A small motor raises the body of a toy robot through a gear train. The first stage turns the drive through a right angle, and this part is its driver. Lengths are from the motor's front face.

- Motor shaft: 2 mm, standing out 10 mm. A bearing collar round it is 8 mm across and 2 mm high.
- Driven wheel: nylon, 30 straight teeth of module 0.5, 3.8 mm wide. Its axis is square to the motor shaft, 10.5 mm from it and 10.4 mm out.
- One turn of the wheel for 30 of the motor.
- With the motor off, a load on the wheel must not turn it back.
- Up to 0.02 N m at the wheel, and 11,000 rpm at the motor.
- Greased, in a closed case.
- 100,000 a year, for a low-priced toy.

Thirty turns for 30 teeth means a single thread. The wheel's pitch radius is 7.5 mm, so 3 mm is left for the worm's. A lead of 1.57 mm on a 6 mm pitch diameter is an angle of 4.8 degrees. Friction alone holds the load if its coefficient is above tan 4.8° x cos 20° = 0.08. Dry acetal on nylon is above that, but greased it can fall to about 0.05. The thrust of 2.7 N then still turns the worm with 2.7 x 3 x 0.03 = 0.24 N mm, which is left to the drag of the motor. Whether that drag is enough must be measured on a greased sample before the mould is made.

The thrust is only 0.02 / 0.0075 = 2.7 N, so a moulded acetal thread does the work of a cut steel one at far less cost. The mould parts along the axis. The flanks slope 20 degrees and draw sideways, except close to the parting line, where the helix undercuts one flank by up to 0.04 mm; the mould must be eased there, which thickens the thread by as much, out of the groove's 0.11 mm of play. One side core makes the bore.

The thread is 9 mm long, because the wheel can touch it over 7.7 mm. A neck runs 3.5 mm toward the motor and ends 0.4 mm short of the bearing collar. It lengthens the grip on the shaft to 7.6 mm. The bore is 1.93 mm for a press fit and closed at the far end, and 1.4 mm of wall remains under the thread.

CAD program (FreeCAD, mm):

```python
"""Worm, along z and away from the motor. z = 0 is level with the wheel's axis; the motor's front face lies at z = -10.4."""

import math
import FreeCAD as App
import Part
from FreeCAD import Vector

GRIP = 0.07  # interference of a shaft in a gear
MOTOR_SHAFT = 2  # diameter
WORM_M = 0.5
WORM_D = 6
WORM_L = 9
WORM_REACH = 10.4


def tan(degrees):
    return math.tan(math.radians(degrees))


def rod(d, start, end):
    return Part.makeCylinder(d / 2, end - start, Vector(0, 0, start))


def worm_bore():
    return rod(MOTOR_SHAFT - GRIP, -60, 0.5)


lead, root, tip = math.pi * WORM_M, WORM_D / 2 - 1.25 * WORM_M, WORM_D / 2 + WORM_M
gap = lambda r: lead / 4 + 0.055 + (r - WORM_D / 2) * tan(20)
points = [Vector(r, 0, way * gap(r)) for r, way in ((root, -1), (tip + 0.1, -1), (tip + 0.1, 1), (root, 1))]
section = Part.makePolygon(points + points[:1])
helix = Part.Wire(Part.makeHelix(lead, lead, WORM_D / 2).Edges)
groove = helix.makePipeShell([section], True, True)

worm = rod(2 * tip, -WORM_L / 2, WORM_L / 2)
for k in range(-4, 4):
    worm = worm.cut(groove.translated(Vector(0, 0, k * lead)))
worm = worm.fuse(rod(2 * root - 0.1, 2.4 - WORM_REACH, 1 - WORM_L / 2))
worm = worm.cut(worm_bore())

result = worm
Part.show(result)
```
